Two ball bearings are pressed into the outside of a plastic hinge plate on a robot's shoulder. If the plastic relaxes they could creep out, and this part stops them.

Requirements:
- Bearings 22 mm across, 30 mm apart, with outer faces 0.5 mm below the plate's face.
- Countersunk screw heads, 17.9 mm across, stand through both bearings to 4.5 mm above the plate and turn.
- The plate has a 21 mm radius round the first bearing and is 42 wide. It ends square, 55 mm from that bearing, toward the second, with its two corners bevelled by 1.5 mm.
- Pilots for M3 screws at 4 and 51 mm from the first bearing along the line of the two, and 16 mm to each side; 9 mm deep.
- Outward push on the first bearing: about 6 N.
- It is in full view. 60 a year.

A push of 6 N needs little strength, so this is a 2 mm sheet in PLA, printed flat.

Each bearing gets a 21 mm hole. That covers the outermost 0.5 mm of the 22 mm ring all round and leaves about 2.8 mm to the turning screw head. The ring's edge has a 0.3 mm chamfer, so only 0.2 mm of flat face meets the cover: about 13 mm² in all, or under 0.5 N/mm² at 6 N. A bearing can creep 0.5 mm before it meets the cover. Between the two holes 9 mm of sheet remains.

The outline follows the plate 1 mm inside its round and long edges and 0.5 mm inside its end, so a small misfit doesn't show as an overhang. A 0.6 mm chamfer finishes the visible edge. Four 3.4 mm holes take M3 × 8 screws, which go 6 mm into the plate.

CAD program (CadQuery, mm):

```python
"""Bearing cover. The x axis runs outward through the first bearing, and the plate's face is x = 43.
The second bearing lies midway between +y and +z."""

import cadquery as cq

M3_CLEAR = 3.4
RACE = 22
LEAN, ANCHOR = 45, 30  # the angle of the line of the two bearings, from +y toward +z, and their distance
PLATE_IN = 34
PLATE_T = 9
PLATE_R = 21
PLATE_END = 55
PLATE_HOLES = [(a, w) for a in (4, 51) for w in (-16, 16)]
COVER_T = 2
PLATE_OUT = PLATE_IN + PLATE_T


def plate_outline(plane, r, end):
    """Round about the first bearing, with two bevelled corners at its far end."""
    return (
        plane.moveTo(0, r)
        .threePointArc((-r, 0), (0, -r))
        .lineTo(end - 1.5, -r)
        .lineTo(end, 1.5 - r)
        .lineTo(end, r - 1.5)
        .lineTo(end - 1.5, r)
        .close()
    )


cover = (
    plate_outline(cq.Workplane("YZ", origin=(PLATE_OUT, 0, 0)), PLATE_R - 1, PLATE_END - 0.5)
    .extrude(COVER_T)
    .faces(">X")
    .edges()
    .chamfer(0.6)
    .faces(">X")
    .workplane(origin=(0, 0, 0))
    .pushPoints([(0, 0), (ANCHOR, 0)])
    .hole(RACE - 1)
    .faces(">X")
    .workplane(origin=(0, 0, 0))
    .pushPoints(PLATE_HOLES)
    .hole(M3_CLEAR)
)

result = cover.rotate((0, 0, 0), (1, 0, 0), LEAN)
```
